- The curled fingers of a toy robot's closed right fist, in a colour of their own. The hand holds nothing and the fingers don't move.
- Datum: middle of the elbow pin, which lies along u in the hand's middle plane. u outward, v up (the hand is at negative v); mm.
- Hand halves close on it from front and back; their inner faces are 22.4 apart.
- Each half has two 2.8 pegs, at (−9.5, −81.3) and (1.5, −85.5), reaching to 9.1 from the middle plane.
- A knuckle guard on the hand, ±4 thick, lies along u = 4.6 from v = −86 to −92.5, then slants to (−2, −97.6).
- A child may pull on it with 20 N.
- 60,000 a year; moulds may have two side movements at most.

A solid block of this size, over 22 mm thick, would sink and cool slowly. I therefore hollow it from the wrist, where the hand hides the opening. That leaves side walls of 2 to 2.3 mm and takes one side core. The core is straight and the fingers bulge inward: with their corner at (−18.6, −86.8), the block would still be 4.7 mm thick there and would sink. I therefore keep that corner in at (−16.3, −88), where the block is 2.9 mm thick.

The block is 22.2 mm thick, so it sits between the hand's faces with 0.1 mm each side. Two 2.9 mm holes in each side wall take the pegs of both halves. If they ran right across, the one at u = 1.5 would also cut a groove 0.6 mm deep across the outer wall, which would need a weak sliver of steel beside the core. The holes therefore end 8.9 mm from the middle plane on each side, just past the pegs' tips. Closing the hand traps the block, so it needs neither screw nor glue, and a 20 N pull is shared by four pegs.

Its outer edge follows the knuckle guard 0.2 mm away. Lines 0.5 mm deep on both faces draw the finger joints. The gaps between the fingers lie across the mould's opening. Gaps shallow enough to spring out of the steel would be too shallow to see: 0.1 mm in the middle and, where the draft leans the surface away, about 0.02 mm at the outer two. I therefore make them 0.5 mm deep all along, which leaves at least 1.2 mm of wall under them. A second side movement from the inner side forms them, which is the last that the limit allows. ABS takes the colour.

The model, in build123d:

```python
"""Right finger block."""

import math
from functools import cache
from build123d import *

DRAFT = 1
FRONT = Plane.XZ
FLAT = Plane.XY


def tan(degrees):
    return math.tan(math.radians(degrees))


def oblong(u0, u1, v0, v1, r=0):
    return [(u0, v0, r), (u1, v0, r), (u1, v1, r), (u0, v1, r)]


def stroke(path, width=0.8):
    """The outline of a line of that width."""
    points = [Vector(*p) for p in path]
    ways = [(b - a).normalized() for a, b in zip(points, points[1:])]
    mitres = [Vector(-(a + b).Y, (a + b).X) * (width / 2 / (1 + a.dot(b))) for a, b in zip(ways[:1] + ways, ways + ways[-1:])]
    return [(q.X, q.Y) for q in [p + m for p, m in zip(points, mitres)] + [p - m for p, m in zip(points, mitres)][::-1]]


def contour(outline, inset=0.0):
    """The closed wire of an outline, moved in by inset."""
    points = [Vector(p[0], p[1]) for p in outline]
    hand = math.copysign(1, sum(a.cross(b).Z for a, b in zip(points, points[1:] + points[:1])))
    corners = []
    for k, p in enumerate(points):
        a, b = (p - points[k - 1]).normalized(), (points[(k + 1) % len(points)] - p).normalized()
        p = p + Vector(-(a + b).Y, (a + b).X) * (hand * inset / (1 + a.dot(b)))
        if len(outline[k]) > 2 and outline[k][2]:
            r, half = max(outline[k][2] - inset * math.copysign(1, hand * a.cross(b).Z), 0.3), math.acos(a.dot(b)) / 2
            corners.append((p - a * r * math.tan(half), p + (b - a).normalized() * r * (1 / math.cos(half) - 1), p + b * r * math.tan(half)))
        else:
            corners.append((p,))
    edges = []
    for here, there in zip(corners, corners[1:] + corners[:1]):
        edges += [Edge.make_three_point_arc(*here)] if len(here) > 1 else []
        edges.append(Edge.make_line(here[-1], there[0]))
    return Wire(edges)


def pad(plane, side, outline, high, base=0.0, wall=0.0, draft=DRAFT, bevel=0.0, inset=0.0):
    """An outline raised from base to high on that side, leaning in by draft. With wall: the room inside it, open at the base."""
    levels = [(base - bool(wall), 0), (high - wall, 0)]
    if bevel:
        cut = max(bevel - 0.6 * wall, 0.3)
        levels[1:] = [(high - wall - cut, 0), (high - wall, cut)]
    wires = [plane.offset(side * h) * contour(outline, inset + wall + more + (h - base) * tan(draft)) for h, more in levels]
    if not draft and not bevel:
        return Solid.extrude(Face(wires[0]), plane.z_dir * side * (levels[1][0] - levels[0][0]))
    return Solid.make_loft(wires, ruled=True)


def pin(plane, at, start, end, d, draft=0.0):
    """A round pin or hole from one height to another; d holds at start, and it widens by draft."""
    foot = Plane(plane.from_local_coords((at[0], at[1], start)), x_dir=plane.x_dir, z_dir=plane.z_dir * math.copysign(1, end - start))
    long = abs(end - start)
    return Solid.make_cone(d / 2, d / 2 + long * tan(draft), long, foot) if draft else Solid.make_cylinder(d / 2, long, foot)


FINGER_HALF = 11.1
FINGERS = [(-15.3, -77.5), (-16.3, -88), (-6.6, -93.2), (-3, -92.8), (-2, -97.3), (4.4, -92.3), (4.4, -83.5), (-3, -77.5)]  # the second corner stays near the straight core, so that it doesn't sink
FINGER_PEGS = [(-9.5, -81.3), (1.5, -85.5)]


def finger_core():
    """The room in the finger block, open toward the wrist."""
    return Solid.make_loft([FLAT.offset(z) * contour(oblong(-13.6 + k, 2.6 - k, -9.2 + k, 9.2 - k)) for z, k in ((-70, 0), (-102, 0.5))], ruled=True) & pad(FRONT, 1, [(-20, -60), (-20, -83.5), (-6, -91), (-1.4, -90.6), (-0.7, -93.8), (8, -87), (8, -60)], 20, -20, draft=0)


@cache
def make_left_fingers():
    with BuildPart() as part:
        add([pad(FRONT, side, FINGERS, FINGER_HALF, bevel=0.8) for side in (1, -1)])
        for side in (1, -1):
            joints = [stroke(line, 0.8) for line in ([(-11, -84), (-12.6, -91)], [(-1, -89), (-7, -94)], [(5, -88.8), (-3, -94.3)])]
            add([pad(FRONT, side, line, 20, FINGER_HALF - 0.5, draft=0) for line in joints], mode=Mode.SUBTRACT)
        add([pad(FRONT, 1, stroke([(-15.2, -76.5), FINGERS[1], (-5.1, -94)], 1 + 2 * abs(y) * tan(DRAFT)), y + 0.5, y - 0.5, draft=0) for y in (-5.5, 0.8, 5.5)], mode=Mode.SUBTRACT)  # the gaps between fingers, 0.5 deep under the leaning surface; a side movement from the inner side forms them
        add([finger_core(), *(pin(FRONT, p, side * (FINGER_HALF - 2.2), side * 20, 2.9) for p in FINGER_PEGS for side in (1, -1))], mode=Mode.SUBTRACT)  # the holes end just past the pegs' tips, and spare the outer wall
    return part.part


left = make_left_fingers()

with BuildPart() as part:
    add(left)
    mirror(about=Plane.YZ, mode=Mode.REPLACE)

result = part.part
```
